Two upright plates join a load port's shelf, lift and base to the posts on the tool's wall. Design one that serves left and right. Depth counts forward from the port plate, z from the floor.
- Post: 35 deep, against the plate's outer face.
- Shelf plate: 10 thick, top at z 795, 45 to 470 deep, between the plates.
- Cross bars: 40 x 20, centred 58 deep at z 195 and 755. They carry the lift.
- Lift and shelf plate must return to their places after service.
- Base: underneath, at z 142, from 160 deep forward. Behind it a belt guard is screwed on at the same height.
- Control panels: on the inner face, 117 to 345 deep, z 202 to 722.
- Covers: lower front at 381 deep up to z 732. The shelf cover's inside is at z 836.5 and 490 deep; its underside falls 11° towards the wall from z 762.
- Load: 425 N at 250 deep.
- Low weight; 400 a year.

The plate is a bracket: a tall body against the post, with an arm at the top that reaches 484 mm forward under the shelf cover. I mill it from 10 mm 6061 and anodise it. The load asks for little. If the 105 mm strip behind the windows took all the bending, 425 N x 198 mm = 84 N m would stress it to about 5 MPa. The 10 mm is useful at the edges, where M5 threads for the base keep 2.5 mm of metal on each side.

Two windows of 215 x 220 mm save 2.5 kg.

Post and shelf plate are each placed by two 4 mm dowels, one in a reamed hole and one in a slot, so their distance need not be exact. A tight dowel places the upper cross bar. The lower bar has none, and its screws leave it 0.25 mm of play each way. So the dowels alone don't bring the lift back upright: after service the lower bar must be set again, with the door parallel to the port, before its screws are tightened.

The holes for post, shelf plate, bars and panels go right through, so one piece fits either side.

The part in build123d (millimetres):

```python
"""Side plate. y = 0 is the port plate's face and forward is -y, so a depth of 100 is y = -100. z is up from the floor, and x counts from the middle of the plate's thickness."""

from collections import namedtuple
from math import acos, cos, radians, sin, tan
from build123d import *

SHEET = 1.5
MOUNT_T = 3
PLATE = 10
TIGHT = 0.02
SLIP = 0.02  # reamed over size, where a piece comes off its dowels
PITCH = {2.5: 0.45, 3: 0.5, 4: 0.7, 5: 0.8, 6: 1, 8: 1.25, 10: 1.5}
CLEARANCE = {2.5: 2.9, 3: 3.4, 4: 4.5, 5: 5.5, 6: 6.6, 8: 9}
CAP_HEAD = {2.5: 4.5, 3: 5.5, 4: 7, 5: 8.5, 6: 10}
DOWEL_D = 4
DOWEL_HOLE = 12
DOWEL_SLOT_PLAY = 2


def both(v, about=0):
    return about - v, about + v


def grid(us, vs):
    return [(u, v) for u in us for v in vs]


def row(middle, pitch, count):
    return [middle + pitch * (k - (count - 1) / 2) for k in range(count)]


def around(centres, pattern):
    return [(a + u, b + v) for a, b in centres for u, v in pattern]


def rect(u0, u1, v0, v1, r=0):
    return [(u0, v0, r), (u1, v0, r), (u1, v1, r), (u0, v1, r)]


PORT_T = 4
POST_FOOT_X = 175
WINDOW_Z = 1332.5
SHELF_Y = -492
SHELF_Z = 838
SHELF_NOSE_Z = 762
SHELF_RAKE = 11
INTO_RAKE = (0, sin(radians(SHELF_RAKE)), cos(radians(SHELF_RAKE)))
SHELF_COVER_SCREWS = grid([-73], [745, 817])
UNDERSIDE_SCREWS_Y = (-468, -368)
SHELF_PLATE_Z = 795
BASE_Z = 142
BASE_SCREWS_Y, GUARD_SCREWS_Y = (-330, -255, -180), (-140, -60)
SIDE_X = POST_FOOT_X - PLATE
SIDE_FRONT_Y = -349
SIDE_TO_POST, POST_DOWELS = [grid([-16], zs) for zs in (row(470, 200, 4), (755, 155))]
SIDE_TO_SHELF, SHELF_DOWELS = [grid(row(-280, pitch, count), [SHELF_PLATE_Z - PLATE / 2]) for pitch, count in ((110, 4), (-280, 2))]
PANEL_Y, PANEL_Z = -267, 462
PANEL_SCREWS = grid(both(68), both(250))
Guide = namedtuple("Guide", "rail_w rail_h pitch screw bore width length height holes_across holes_along")
GUIDE = {15: Guide(15, 15, 60, 4, 5.3, 34, 57, 28, 26, 26), 12: Guide(12, 8, 25, 3, 4.5, 27, 35, 13, 20, 15)}
LIFT_Y = -38
LIFT_Z = 475
BAR_W = 40
BAR_Y, BAR_Z = LIFT_Y - BAR_W / 2, both(280, LIFT_Z)
BAR_END_SCREWS_Y = both(10)
SIDE_TO_BARS = grid([BAR_Y + y for y in BAR_END_SCREWS_Y], BAR_Z)
BAR_DOWELS = [(BAR_Y, BAR_Z[1])]  # the upper bar places the lift; the lower one is screwed tight when the door stands parallel to the port
CARRIAGE_T = 12
CARRIAGE_Y = LIFT_Y - GUIDE[15].height - CARRIAGE_T
CHAIN_X = 112
CHAIN_R = 55
CHAIN_END_H = 24
CHAIN_Y = CARRIAGE_Y - MOUNT_T - CHAIN_END_H / 2
CHAIN_FIXED_Y = CHAIN_Y - 2 * CHAIN_R
CHAIN_FIXED_Z = 462
CHAIN_BRACKET_SCREWS = grid([-18], both(10))
CHEEK_T = 8
DOOR_T = 14
ARM_T = 16
VACUUM_TEE = (-25, 2)
AMPLIFIER = (112, -54)
DOCK_RAIL_X = 60
DOCK_BLOCK_Y = 45
PANEL_EARTHS = {"supply": (-45, -218), "door": (-66, -50), "dock": (72, 205)}
CHAIN_BRACKET = (PANEL_Y - CHAIN_FIXED_Y + CHAIN_END_H / 2, CHAIN_FIXED_Z - PANEL_Z)
CHAIN_REACH = SIDE_X - MOUNT_T - CHAIN_X
ELECTRIC_PANEL_SCREWS = PANEL_SCREWS + grid([-140], both(250))
DRIVERS_X, DRIVERS_Z = (51, 23, -5), -35  # lift, door, mapper
DRIVER_FEET_Z = both(39.5)
DRIVER_SCREWS = around([(0, DRIVERS_Z)], grid(DRIVERS_X, DRIVER_FEET_Z))
TIES = [
    ("Port plate-1", "+y", {"sill": ((125, PORT_T, 822), "+z", 2)}),
    ("Port plate-1", "-y", {"header 1": ((-180, 0, 1312), "+z", 2), "header 2": ((-60, 0, 1310), "+x", 3), "header 3": ((55, 0, 1310), "+x", 3),
                            "header 4": ((168, 0, 1306), "+x", 2), "header feed": ((186, 0, WINDOW_Z), "+x", 4), "top beam": ((-200, 0, 1328), "+z", 2)}),
    ("Side plate-1", "+x", {"dock bow": ((PLATE / 2, -285, 733), "+y", 9)}),
    ("Side plate-2", "-x", {"sensors": ((-PLATE / 2, -237, 748), "+z", 6), "lift sensors": ((-PLATE / 2, -130, 760), "+y", 3), "header up": ((-PLATE / 2, -95, 735), "+z", 4),
                            "header back": ((-PLATE / 2, -25, 785), "+y", 4), **{f"low {n}": ((-PLATE / 2, -60, z), "+z", 2) for n, z in enumerate(row(470, -140, 4), 1)}}),
    ("Base-1", "+z", {"supply 1": ((-45, -176, BASE_Z), "+y", 6), "supply 2": ((15, -235, BASE_Z), "+x", 6), "supply 3": ((105, -235, BASE_Z), "+x", 6),
                      "motor 1": ((100, -335, BASE_Z), "+x", 8), "motor 2": ((-45, -335, BASE_Z), "+x", 8), "motor 3": ((-135, -265, BASE_Z), "+y", 8),
                      "left switch": ((-45, -275, BASE_Z), "+y", 3), "right switch": ((45, -275, BASE_Z), "+y", 3)}),
    ("Electric panel-1", "+z", {"supply 4": ((0, -245, 0), "+y", 6), "rail": ((0, -105, 0), "+x", 5), "feed": ((-30, 0, 0), "+y", 4),
                                "lane 1": ((71, 20, 0), "+y", 4), "lane 2": ((71, -135, 0), "+y", 8), "lane 3": ((71, -225, 0), "+y", 8),
                                **{f"host {n}": ((-128, v, 0), "+y", 12) for n, v in enumerate(row(-85, -135, 3), 1)}}),
    ("Chain bracket-1", "+x", {name: ((MOUNT_T, v, CHAIN_REACH), "+y", d) for name, v, d in zip(("hoses 3", "hoses 4", "chain feed"), row(110, -88, 3), (8, 8, 11))}),
    ("Air panel-1", "+z", {"air 1": ((66, -215, 0), "+y", 6), "air 2": ((-62, -62, 0), "+y", 6), "air 3": ((-50, 80, 0), "+y", 6),
                           "valves": ((30, 228, 0), "+y", 5), "switches 1": ((62, 110, 0), "+y", 3), "switches 2": ((62, -35, 0), "+y", 2)}),
    ("Shelf plate-1", "-z", {"dock 1": ((72, -309, -PLATE), "+x", 5), "dock 2": ((-72, -309, -PLATE), "+x", 5), "valves 1": ((72, -279, -PLATE), "+x", 5),
                             "valves 2": ((-72, -279, -PLATE), "+x", 5), "hoses 1": ((-40, -255, -PLATE), "+x", 8), "hoses 2": ((75, -255, -PLATE), "+x", 8)}),
    ("Shelf plate-1", "+z", {"shelf 1": ((154, -285, 0), "+y", 3), "shelf 2": ((154, -395, 0), "+y", 3), "shelf 3": ((60, -440, 0), "+x", 3), "shelf 4": ((154, -180, 0), "+y", 4),
                             "shelf 5": ((125, -54, 0), "+x", 4), "shelf 6": ((0, -52, 0), "+x", 2), "shelf 7": ((-105, -54, 0), "+x", 2), "dock hoses": ((-74, -378, 0), "+x", 7)}),
    ("Carriage-1", "-y", {"slide sensors": ((50, 0, 60), "+x", 3)}),
    ("Table cheek-2", "+x", {"cheek top": ((CHEEK_T / 2, -58, 42), "+z", 12), "cheek": ((CHEEK_T / 2, -100, 12), "+y", 5)}),
    ("Door arm-1", "+y", {"arm 3": ((0, ARM_T, 322), "+z", 12)}),
    ("Door plate-1", "+y", {"latch 1": ((-88, DOOR_T, 24), "+z", 7), "latch 2": ((-10, DOOR_T, 122), "+x", 7), "door 1": ((88, DOOR_T, 5), "+z", 3), "door 2": ((88, DOOR_T, -100), "+z", 3),
                            "door 3": ((-52, DOOR_T, -92), "+z", 2), "door 4": ((-95, DOOR_T, -151), "+x", 2), "eyes": ((164, DOOR_T, AMPLIFIER[1]), "+x", 3),
                            "latch feed": ((-60, DOOR_T, -20), "+x", 7), "lower cup": ((34, DOOR_T, VACUUM_TEE[1]), "+x", 4), "door 5": ((-100, DOOR_T, -28), "+x", 2)}),
    ("Dock saddle-1", "+z", {"saddle 1": ((62, -74, 0), "+x", 5), "saddle 2": ((-42, -72, 0), "+x", 4), "saddle 3": ((-103, 0, 0), "+y", 2),
                             "clamp hose": ((-59, -20, 0), "+y", 4), "trunk 1": ((15, 92, 0), "+x", 6), "trunk 2": ((DOCK_RAIL_X, DOCK_BLOCK_Y, 0), "+y", 6)}),
]
CUT = Mode.SUBTRACT
FROM_FOOT = (Align.CENTER, Align.CENTER, Align.MIN)
WAY = {"+x": (1, 0, 0), "-x": (-1, 0, 0), "+y": (0, 1, 0), "-y": (0, -1, 0), "+z": (0, 0, 1), "-z": (0, 0, -1)}


def on_x(x, points):
    return [(x, u, v) for u, v in points]


def on_z(z, points):
    return [(u, v, z) for u, v in points]


def seat(point, way="+z", x=None):
    """A place whose z points along way."""
    z = Vector(WAY.get(way, way))
    return Plane(point, WAY.get(x, x) or ((0, 1, 0) if abs(z.X) > 0.01 else (1, 0, 0)), z).location


def seats(points, way="+z", x=None):
    return [seat(p, way, x) for p in points]


def outline(corners):
    """A face through the corners (u, v) or (u, v, radius)."""
    points, edges, ends = [Vector(*c[:2]) for c in corners], [], []
    for k, (p, corner) in enumerate(zip(points, corners)):
        radius = corner[2] if len(corner) > 2 else 0
        if not radius:
            ends.append((p, p))
            continue
        back, on = (points[k - 1] - p).normalized(), (points[(k + 1) % len(points)] - p).normalized()
        half = acos(back.dot(on)) / 2
        ends.append((p + back * (radius / tan(half)), p + on * (radius / tan(half))))
        edges.append(Edge.make_three_point_arc(ends[-1][0], p + (back + on).normalized() * (radius / sin(half) - radius), ends[-1][1]))
    edges += [Edge.make_line(a[1], b[0]) for a, b in zip(ends, ends[1:] + ends[:1]) if (a[1] - b[0]).length > 1e-6]
    return Face(Wire(edges))


def slab(corners, axis, start, end, mode=Mode.ADD):
    """Extrudes an outline along an axis. Its corners are (y, z) for x, (x, z) for y and (x, y) for z."""
    plane = {"x": Plane.YZ.offset(start), "y": Plane.XZ.offset(-start), "z": Plane.XY.offset(start)}[axis]
    extrude(plane * outline(corners), end - start, dir=WAY["+" + axis], mode=mode)


def rod(d, points, way, length, mode=Mode.ADD):
    with Locations(*[Plane(p, z_dir=WAY.get(way, way)) for p in points]):
        Cylinder(d / 2, length, align=FROM_FOOT, mode=mode)


def drill(d, points, way, depth):
    rod(d, points, way, depth, CUT)


def clear(m, points, way, depth, bore=0, sunk=False):
    """Clearance holes for M screws: plain, counterbored so deep, or countersunk."""
    drill(CLEARANCE[m], points, way, depth)
    if bore:
        drill(CAP_HEAD[m] + 1, points, way, bore)
    if sunk:
        with Locations(*seats(points, way)):
            Cone(1.12 * m, m / 2, 0.62 * m, align=FROM_FOOT, mode=CUT)


def tap(m, points, way, depth):
    """Blind M threads; the core hole goes two pitches deeper."""
    drill(m - PITCH[m], points, way, depth + 2 * PITCH[m])
    drill(m, points, way, depth)


def tap_through(m, points, way, depth):
    """M threads that run out into the open."""
    drill(m, points, way, depth)


def dowel_holes(points, way, depth=DOWEL_HOLE):
    drill(DOWEL_D - TIGHT, points, way, depth)


def slip_holes(points, way, depth=DOWEL_HOLE):
    drill(DOWEL_D + SLIP, points, way, depth)


def slots(d, play, points, way, depth, along):
    """Holes drawn out by play, for setting."""
    for place in seats(points, way, along):
        extrude(place * outline(rect(*both((d + play) / 2), *both(d / 2), d / 2)), depth, dir=WAY[way], mode=CUT)


def hole_and_slot(points, way, depth):
    """For two dowels that are tight in the other piece. The reamed hole places this one; the slot points at it and only stops the turn, so their distance is free."""
    hole, slot = points
    slip_holes([hole], way, depth)
    slots(DOWEL_D + SLIP, DOWEL_SLOT_PLAY, [slot], way, depth, tuple(Vector(hole) - Vector(slot)))


def tie_holes(piece):
    return [at for copy, _, ties in TIES if copy.startswith(piece + "-") for at, _, _ in ties.values()]


def tap_for_ties(piece, through=0):
    """M3 for the piece's tie saddles: blind, or through so much metal."""
    for copy, look, ties in TIES:
        if copy.startswith(piece + "-"):
            (tap_through if through else tap)(3, [at for at, _, _ in ties.values()], tuple(-v for v in WAY[look]), through or 5.5)


def nose_z(y):
    """Height of the shelf's raked lower edge."""
    return SHELF_NOSE_Z - (y - SHELF_Y) * tan(radians(SHELF_RAKE))


nose, lip, top, faces = SHELF_Y + 8, SHELF_Y + 38, SHELF_PLATE_Z + 7, both(PLATE / 2)
ear_y, ear_z, horn_l, run_out, r = (-58, -88), 826, 25, 8, 6  # the shelf cover is screwed to the ear and lies on the horn
window_y, windows_z, window_r = (-320, -105), [both(110, z) for z in both(125, PANEL_Z)], 20
over_lip, relief_d = SHEET / cos(radians(SHELF_RAKE)), 5.5
electric = [*tie_holes("Electric panel"), *DRIVER_SCREWS, *PANEL_EARTHS.values(), *around([CHAIN_BRACKET], CHAIN_BRACKET_SCREWS)]
tips = [(PANEL_Y - u, PANEL_Z + v) for u, v, *_ in electric] + [(PANEL_Y + u, PANEL_Z + v) for u, v, _ in tie_holes("Air panel")]
with BuildPart() as p:
    slab([(0, BASE_Z), (0, top), (ear_y[0], top, r), (ear_y[0], ear_z, r), (ear_y[1], ear_z, r), (ear_y[1], top, r),
          (nose + horn_l, top, r), (nose + horn_l, SHELF_Z - SHEET, r / 2), (nose, SHELF_Z - SHEET, r / 2),
          (nose, nose_z(nose) + over_lip), (lip, nose_z(lip) + over_lip), (lip + run_out, nose_z(lip + run_out)),
          (SIDE_FRONT_Y, nose_z(SIDE_FRONT_Y), r), (SIDE_FRONT_Y, BASE_Z)], "x", *faces)
    for z in windows_z:
        slab(rect(*window_y, *z, window_r), "x", *faces, CUT)
    # Post, shelf plate and cross bars
    clear(6, on_x(faces[0], SIDE_TO_POST), "+x", PLATE)
    clear(5, on_x(faces[0], SIDE_TO_SHELF + SIDE_TO_BARS), "+x", PLATE)
    hole_and_slot(on_x(faces[0], POST_DOWELS), "+x", PLATE)
    hole_and_slot(on_x(faces[0], SHELF_DOWELS), "+x", PLATE)
    dowel_holes(on_x(faces[0], BAR_DOWELS), "+x", PLATE)
    # Covers, panels and base; the tips of the panels' screws have room behind the sheet
    tap_through(4, on_x(faces[0], SHELF_COVER_SCREWS + [(PANEL_Y - u, PANEL_Z + v) for u, v in ELECTRIC_PANEL_SCREWS]), "+x", PLATE)
    drill(relief_d, on_x(faces[0], [(y, z) for y, z in tips if y < window_y[0] or not any(low < z < high for low, high in windows_z)]), "+x", PLATE)
    tap(5, on_z(BASE_Z, grid([0], BASE_SCREWS_Y + GUARD_SCREWS_Y)), "+z", depth=11)
    tap(4, [(0, y, nose_z(y)) for y in UNDERSIDE_SCREWS_Y], INTO_RAKE, depth=12)
    tap_for_ties("Side plate")

result = p.part
```
